- Shows a pilot on the ground which way the quadcopter points: spreads the light of one LED at the end of each arm. 20,000 a year.
- Datum: the screw's axis, at the underside of the light board; x outward along the arm; mm.
- The board, 14 x 9.6, lies on the lens, from x -9 to 5. Its LED shines down.
- One 2.2 mm thread-forming screw comes from above, through the arm and the board, and reaches 6.2 below the datum. It holds both.
- The arm's walls leave 11.6 between them. Their lower edges slope from x 4.5 at the datum to x -7, 21 lower down.
- It should be seen from outboard and from below.
- Grass and grit strike it at landings.

To be seen past the arm's walls, the lens has to stand out beyond their sloping edges. I give it a wedge shape, 15 mm long and 10.6 wide at the rim and 14 mm deep, whose outer face slopes with the arm and stands 1.5 to 3.7 mm proud of it.

A solid wedge of that size would sink and cool slowly in the mould. It is hollow, with walls of about 1.2 mm, and the LED shines into the hollow. The sides have 2 degrees of draft and leave half a millimetre to the arm's walls.

A 4.4 mm boss in the middle takes the screw. Its pilot hole is 8 mm deep, so the tip, at 6.2 mm, doesn't bottom. The one screw draws the rim up against the board and clamps the board to the arm.

Polycarbonate passes the light and stands knocks that would crack acrylic.

CAD program (CadQuery, mm):

```python
"""Arm lens. About its screw; z = 0 is the rim, on which the light board lies."""

import math
import cadquery as cq

DRAFT = 1.0
PILOT = 1.75
BOSS = 4.4


def oblong(x0, x1, y0, y1, radius):
    """A flat oblong, its corners rounded."""
    wire = cq.Wire.makePolygon([(x0, y0, 0), (x1, y0, 0), (x1, y1, 0), (x0, y1, 0)], close=True)
    return wire.fillet2D(radius, wire.Vertices())


def rise(run, degrees):
    return run * math.tan(math.radians(degrees))


def tapered(wire, depth, degrees):
    """An outline drawn down from the rim, narrowing by its draft."""
    end = wire.offset2D(-rise(depth, degrees), "intersection")[0]
    end = end.moved(cq.Location(cq.Vector(0, 0, -depth)))
    return cq.Workplane(obj=cq.Solid.makeLoft([wire, end]))


def through_arm(points):
    """A shape of the lens's side view (x, z), drawn right through its width."""
    return cq.Workplane("XZ").polyline(points).close().extrude(20, both=True)


shape = [(-9, 0), (6, 0), (5.8, -4.5), (-1.5, -14), (-4.5, -14), (-8.6, -5)]
body = tapered(oblong(-9, 6, -5.3, 5.3, 1), 14, 2).intersect(
    through_arm([(x * 1.1, z) if z > -1 else (x, z) for x, z in shape])
)

room = tapered(oblong(-7.8, 4.8, -4.1, 4.1, 0.6), 12.8, 2).intersect(
    through_arm([(-9, 1), (6, 1), (4.7, -4), (-2.1, -12.8), (-3.7, -12.8), (-7.5, -4.6)])
)

boss = cq.Workplane(
    obj=cq.Solid.makeCone(
        BOSS / 2, BOSS / 2 + rise(14, DRAFT), 14, cq.Vector(0, 0, 0), cq.Vector(0, 0, -1)
    )
).intersect(through_arm([(-9, 0), (6, 0), (5.2, -4.3), (-1.8, -13.4), (-4, -13.4)]))

pilot = cq.Workplane("XY").circle(PILOT / 2).extrude(-8)

result = body.cut(room).union(boss).cut(pilot)
```
